This is the body of a quick-change tap chuck, 3,000 a year, for a Morse 4 spindle: 31.267 mm at the gauge line, 117.5 mm from the tang's end (the datum), narrowing 0.05194 mm per mm, tang 11.9 mm thick and struck by a drift. It drives a tap with a 14 h9 shank and an 11.2 mm square, 14 mm long, its end at 108 mm, with 100 N m either way and 1,000 N thrust. Into its front end, which may be up to 40 mm across, slides a 23.95 mm cage whose flange stops on the face at 158 mm; its six 6 mm balls, centred at 149.55 mm, must lock the shank against a 150 N pull, yet gain 0.5 mm radially when the cage is pressed 3.5 mm, while an 18 mm spring stands at 131 mm and a 2 mm wire snap ring, centred at 141 mm, must open over the cage.

Hard seats and a tang that survives the drift point to 20MnCr5, turned from bar, broached, milled, then case-hardened except on the tang, and ground.

The balls run on a 9 degree cone narrowing towards the front, so a pull tightens them. Behind it a 27.04 mm chamber gives them 0.52 mm of room and the grinding wheel its run-out.

The ring must reach 23.95 + 2·2 = 27.95 mm outside, so its groove is 28.2 mm. That leaves 2.55 mm under the knurl.

The socket is 11.35 mm square and lies inside the taper, where the wall is thick. Its corners run through the 14.03 mm pilot, so the broach can enter. They end in a 15 mm undercut, where the chips break off. The undercut's floor carries the tap's end, and the 11.8 mm hole goes 5 mm deeper to hold the chips.

A 60 degree seat in the mouth takes the grinding centre and leads the ring in.

CAD program (FreeCAD, mm):

```python
"""Body."""

import FreeCAD as App
import Part
from FreeCAD import Vector
from math import cos, hypot, pi, radians, tan

GAUGE_D, GAUGE_Z, TAPER = 31.267, 117.5, 0.05194
TAPER_TOP = GAUGE_Z + 6.5
TANG_D, TANG_T, TANG_L = 24, 11.9, 25  # standard thickness; the round is a little slimmer and longer than the standard's
TANG_FLAT, TANG_ROOT_R, TANG_END_R = 17.5, 8, 2.5
TAPER_FOOT = TANG_L + 1.2
CENTRE_D, CENTRE_ANGLE, CENTRE_DRILL, CENTRE_L = 5.3, 60, 2.5, 5.4  # centre hole DIN 332 B2.5
GUARD_D, SINK_ANGLE = 8, 120  # the countersink that guards it from the drift
NECK_D, NECK_Z, HEAD_Z = 30, TAPER_TOP + 1, 129.5
NOSE_D, NOSE_Z = 34.5, 158
HEAD_CHAMFER, EDGE, ROOT_R = 1, 0.5, 0.5
KNURL_D, KNURL_Z, KNURL_TOP = 34, HEAD_Z + HEAD_CHAMFER, 143.5
KNURL_TEETH, KNURL_ROWS, KNURL_DEPTH, KNURL_FLANK = 72, 9, 0.35, 45
KNURL_GAP, KNURL_SINK = 0.1, 0.02  # floor between the diamonds, and how far their flat feet lie under the round
KNURL_ROOT_D, KNURL_STEP = KNURL_D - 2 * KNURL_DEPTH, (KNURL_TOP - KNURL_Z) / (KNURL_ROWS + 1)
SHANK_D = 14
SQUARE = 11.2
BORE_D, FLOOR_Z = 24, NOSE_Z - 27
MOUTH_D = 26  # 60 degree seat for the grinding centre, which also leads ring and balls in
CONE_D, CONE_TOP, CONE_L, CONE_ANGLE = 25.3, NOSE_Z - 6, 5.5, 9  # self-locking ball track
CONE_SLOPE, CONE_FOOT = tan(radians(CONE_ANGLE)), CONE_TOP - CONE_L
CHAMBER_D, CONE_LAND = CONE_D + 2 * CONE_L * CONE_SLOPE, 2  # wheel run-out behind the cone
CHAMBER_TOP, CHAMBER_Z = CONE_TOP + (CONE_D - BORE_D) / 2, CONE_FOOT - CONE_LAND - (CHAMBER_D - BORE_D) / 2
GROOVE_D, GROOVE_W, GROOVE_TOP = 28.2, 2.6, NOSE_Z - 16  # deep enough for the ring to open over the cage
RELIEF, RELIEF_W = 0.25, 1.3  # wheel run-out at the foot of each ground bore
PILOT_D, SOCKET_TOP = SHANK_D + 0.03, FLOOR_Z - 9.5  # takes the ISO 237 shank
SOCKET, SOCKET_R = SQUARE + 0.15, 1.5  # takes the ISO 237 square
UNDERCUT_D, UNDERCUT_W = 15, 2  # the broach's corners run out here, and its chips break off
TAP_Z = NOSE_Z - 50
DRILL_D, DRILL_ANGLE, DRILL_Z = 11.8, 140, TAP_Z - 5  # room for the chips
POINT_ANGLE = 118


def taper_d(z):
    return GAUGE_D + (z - GAUGE_Z) * TAPER


def point_l(d, angle):
    """Length of a drill's point."""
    return d / 2 / tan(radians(angle / 2))


def radii(profile):
    return [Vector(d / 2, 0, z) for d, z in profile]


def rhombus(x, inset):
    """Outline of a knurl diamond at x, its sides moved in by inset."""
    across, along = pi * KNURL_ROOT_D / KNURL_TEETH / 2, KNURL_STEP
    scale = 1 - inset * hypot(across, along) / (across * along)
    y, z = across * scale, along * scale
    return Part.makePolygon([Vector(x, y, 0), Vector(x, 0, z), Vector(x, -y, 0), Vector(x, 0, -z), Vector(x, y, 0)])


guard_l = point_l(GUARD_D - CENTRE_D, SINK_ANGLE)
centre = [
    (0, CENTRE_L + point_l(CENTRE_DRILL, POINT_ANGLE)), (CENTRE_DRILL, CENTRE_L),
    (CENTRE_DRILL, guard_l + point_l(CENTRE_D - CENTRE_DRILL, CENTRE_ANGLE)), (CENTRE_D, guard_l), (GUARD_D, 0),
    (TANG_D - 2 * TANG_END_R, 0),
]
outside = [
    (TANG_D, TANG_END_R), (TANG_D, TANG_L),
    (taper_d(TAPER_FOOT), TAPER_FOOT), (taper_d(TAPER_TOP), TAPER_TOP), (NECK_D, NECK_Z), (NECK_D, HEAD_Z),
    (KNURL_D - 2 * HEAD_CHAMFER, HEAD_Z), (KNURL_D, KNURL_Z), (KNURL_ROOT_D, KNURL_Z + KNURL_DEPTH),
    (KNURL_ROOT_D, KNURL_TOP - KNURL_DEPTH), (KNURL_D, KNURL_TOP),
    (NOSE_D, KNURL_TOP + EDGE), (NOSE_D, NOSE_Z - EDGE), (NOSE_D - 2 * EDGE, NOSE_Z),
]
inside = [
    (MOUTH_D, NOSE_Z), (BORE_D, NOSE_Z - point_l(MOUTH_D - BORE_D, CENTRE_ANGLE)), (BORE_D, CHAMBER_TOP),
    (CONE_D, CONE_TOP), (CHAMBER_D, CONE_FOOT), (CHAMBER_D, CONE_FOOT - CONE_LAND), (BORE_D, CHAMBER_Z),
    (BORE_D, FLOOR_Z), (PILOT_D + 2 * EDGE, FLOOR_Z), (PILOT_D, FLOOR_Z - EDGE),
    (PILOT_D, SOCKET_TOP), (DRILL_D, SOCKET_TOP - point_l(PILOT_D - DRILL_D, SINK_ANGLE)),
    (DRILL_D, DRILL_Z), (0, DRILL_Z - point_l(DRILL_D, DRILL_ANGLE)),
]
grooves = [(GROOVE_D, GROOVE_W, GROOVE_TOP - GROOVE_W), (BORE_D + 2 * RELIEF, RELIEF_W, FLOOR_Z),
           (PILOT_D + 2 * RELIEF, RELIEF_W, SOCKET_TOP), (UNDERCUT_D, UNDERCUT_W, TAP_Z)]

foot_x, tooth_h = KNURL_ROOT_D / 2 - KNURL_SINK, KNURL_DEPTH + KNURL_SINK
diamond = Part.makeLoft([
    rhombus(foot_x, KNURL_GAP / 2),
    rhombus(foot_x + tooth_h, KNURL_GAP / 2 + tooth_h * tan(radians(KNURL_FLANK))),
], True, True)

# The rounded end of the tang closes the section
bulge = 1 - cos(radians(45))  # of a quarter round's middle from its corner, per radius
points = radii(outside + inside + centre)
tang_end = Part.Arc(points[-1], Vector(TANG_D / 2 - TANG_END_R * bulge, 0, TANG_END_R * bulge), points[0]).toShape()
section = Part.Face(Part.Wire(Part.makePolygon(points).Edges + [tang_end]))
body = section.revolve(Vector(0, 0, 0), Vector(0, 0, 1), 360)
for d, width, z in grooves:
    groove = Part.makeCylinder(d / 2, width, Vector(0, 0, z))
    if d in (GROOVE_D, UNDERCUT_D):
        groove = groove.makeFillet(ROOT_R, [e for e in groove.Edges if isinstance(e.Curve, Part.Circle)])
    body = body.cut(groove)

# Tang flats with round roots and chamfered ends; the tang is left tough, without a case
flat_x, root_z = TANG_T / 2, TANG_FLAT + TANG_ROOT_R
points = [Vector(x, -TANG_D, z) for x, z in [
    (flat_x + TANG_ROOT_R, root_z), (TANG_D, root_z), (TANG_D, -EDGE),
    (flat_x - 2 * EDGE, -EDGE), (flat_x, EDGE), (flat_x, TANG_FLAT),
]]
root = Part.Arc(points[-1], Vector(flat_x + TANG_ROOT_R * bulge, -TANG_D, root_z - TANG_ROOT_R * bulge),
                points[0]).toShape()
flat = Part.Face(Part.Wire(Part.makePolygon(points).Edges + [root])).extrude(Vector(0, 2 * TANG_D, 0))
body = body.cut(flat).cut(flat.rotated(Vector(0, 0, 0), Vector(0, 0, 1), 180))

# Driving square; its corners run on through the pilot
square = Part.makeBox(SOCKET, SOCKET, FLOOR_Z - TAP_Z, Vector(-SOCKET / 2, -SOCKET / 2, TAP_Z))
square = square.makeFillet(SOCKET_R, [e for e in square.Edges if e.BoundBox.ZLength > 1])
body = body.cut(square).removeSplitter()

# Knurl: each row is turned by half a tooth
teeth = []
for k in range(1, KNURL_ROWS + 1):
    row = diamond.translated(Vector(0, 0, KNURL_Z + k * KNURL_STEP))
    for i in range(KNURL_TEETH):
        teeth.append(row.rotated(Vector(0, 0, 0), Vector(0, 0, 1), (k + 2 * i) * 180 / KNURL_TEETH))
body = body.multiFuse(teeth)

result = body
Part.show(result)
```
